A grinder's motor has a second shaft end that is not used, and this part must keep hands off it while the fan draws all its air past it. The datum is the end face of the motor's fan cowl, an octagon 132 mm across its flats with a 96 mm opening: the 14 mm shaft with its open keyway sticks out 35 mm and turns at 2,800 rpm, and four M4 screws enter the cowl's corners at 66 mm radius. It works in abrasive dust, 300 are needed a year, and no tool for it may cost more than 3,000 dollars.

A cup over the shaft guards it from all sides. It is 43 mm deep, and with a 0.91 mm wall it leaves 43 - 0.91 - 35 = 7.1 mm beyond the shaft's end. Its mouth, 118 mm across, lies outside the cowl's 96 mm opening.

Air enters through 60 holes of 8 mm in the end, too small for a finger. Together they give 60 x π x 4² = 3,016 mm², about 42% of the cowl's opening, so the motor's temperature is still to be tested. At least 2 mm of metal is left between holes.

DC01 is a soft drawing steel, and a round cup needs only a simple press tool, not yet costed. The sides lean by 8 degrees, so that the cup comes off the punch, and the end has a 9 mm radius. Four ears, 14 mm wide, reach out to the cowl's screws. The cover is painted against rust.

The model, in build123d:

```python
"""Rear cover. Drawn from sheet, it guards the second shaft end; the fan draws air through its end"""

from math import atan2, cos, pi, radians, sin, tan
from build123d import *

Z = Vector(0, 0, 1)
ORIGIN = (0, 0, 0)
CUT = Mode.SUBTRACT
CLEARANCE = {2.5: 2.9, 3: 3.4, 4: 4.5, 5: 5.5, 6: 6.6, 8: 9, 10: 11, 12: 13}
COVER_D, COVER_L, COVER_WALL, COVER_SCREW_R, COVER_EAR = (118, 106), 43, 0.91, 66, 14
VENT_D, VENT_PITCH, VENT_RINGS = 8, 10, 4


def polar(radius, angle):
    return radius * cos(radians(angle)), radius * sin(radians(angle))


def aim(at, way, across=None):
    """A place whose z points along way, and whose x along across."""
    return Plane(Vector(at), x_dir=across, z_dir=way).location


def boss(d, places, way, height, mode=Mode.ADD):
    with Locations(*[aim(at, way) for at in places]):
        Cylinder(d / 2, height, align=(Align.CENTER, Align.CENTER, Align.MIN), mode=mode)


def drill(d, places, way, depth):
    boss(d, places, way, depth, CUT)


def outline(points, plane=Plane.XY):
    """A face through the corners; a third number rounds that corner."""
    with BuildSketch(plane) as sketch:
        with BuildLine():
            Polyline(*[point[:2] for point in points], close=True)
        make_face()
        for u, v, radius in (point for point in points if any(point[2:])):
            fillet(sketch.vertices().sort_by_distance((u, v, 0))[0], radius)
    return sketch.sketch


def turned(points, way=Z, at=ORIGIN, mode=Mode.ADD):
    """A profile of (radius, height), revolved about way."""
    across = Plane(ORIGIN, z_dir=way).x_dir
    revolve(outline(points, Plane(Vector(at), x_dir=across, z_dir=across.cross(way))), Axis(at, way), mode=mode)


def cover_screw_places():
    return [polar(COVER_SCREW_R, 45 + 90 * k) for k in range(4)]


def cover_profile(inset, flange):
    """From the axis over the crown to the flange's edge, inset from the outer skin."""
    lean = atan2(COVER_D[0] - COVER_D[1], 2 * (COVER_L - COVER_WALL))
    shift = inset * tan(pi / 4 - lean / 2)
    return [(0, COVER_L - inset), (COVER_D[1] / 2 - shift, COVER_L - inset, 9 - inset), (COVER_D[0] / 2 - shift, COVER_WALL - inset, 3 + inset), (flange, COVER_WALL - inset)]


def vent_places():
    return [(*polar(VENT_PITCH * ring, 60 * k / ring), COVER_L) for ring in range(1, VENT_RINGS + 1) for k in range(6 * ring)]


reach = COVER_SCREW_R + COVER_EAR / 2
with BuildPart() as cover:
    turned(cover_profile(0, reach + 1) + cover_profile(COVER_WALL, reach + 1)[::-1])
    with BuildSketch():
        Circle(COVER_D[0] / 2 + 4)
        for angle in (-45, 45):
            SlotOverall(2 * reach, COVER_EAR, rotation=angle)
    extrude(amount=COVER_L, mode=Mode.INTERSECT)
    drill(CLEARANCE[4], cover_screw_places(), Z, COVER_WALL)
    drill(VENT_D, vent_places(), -Z, COVER_WALL)

result = cover.part
```
